Eight of these hold down a steam vessel's lid, so we need 12,000 a year. Each turns on a 10 mm pin in a fork and swings up into a slotted lug on the lid.

Measured from the pin's centre: the fork's slot is 15 wide, and its back wall is 11 away. The lug's slot is 13 wide and begins 22 up. The nut seats at 42.5. The nut is M12 × 1.75 and 28 high, with an open loop above for the hand. It is backed off five turns before the bolt swings out through 108°, and it should keep most of its thread then.

Steam and gasket together pull 4.7 kN on each bolt, at up to 134 °C. The threads run in anti-seize paste, and users touch the bolts at every cycle.

An eye on a shank suits drop forging, and 12,000 a year pay for the dies. The shank is then turned and threaded, and the eye drilled. The material is 304, which stands steam and wiping.

The thread is the smallest section: 4.7 kN over 84.3 mm² gives 56 MPa.

The eye is a 20 mm ball with flats 13 apart. It turns freely in front of the fork's back wall, with 1 mm to spare there. It has 1 mm a side in the slot, so the bolt can follow the lug. Its hole is 10.2 mm.

The bolt is 78 mm long from the pin. Tightened, it stands 7.5 mm through the nut. Backed off five turns, 8.75 mm, the nut still holds on more than 25 of its 28 mm. The thread begins at 26, well below the seat, so the nut cannot run out of thread before the lid is tight.

CAD program (CadQuery, mm):

```python
"""Swing bolt."""

import cadquery as cq

BOLT_D = 12
BOLT_L = 78
EYE_D = 20
EYE_W = 13
PIN_D = 10

eye = cq.Workplane("XY").sphere(EYE_D / 2).intersect(
    cq.Workplane("XY").box(EYE_D + 2, EYE_W, EYE_D + 2)
)

rod = (
    cq.Workplane("XY")
    .circle(BOLT_D / 2)
    .extrude(BOLT_L)
    .faces(">Z")
    .edges()
    .chamfer(1.2)
)

pin_hole = cq.Workplane("XZ").circle((PIN_D + 0.2) / 2).extrude(EYE_D / 2, both=True)

result = eye.union(rod).cut(pin_hole)
```
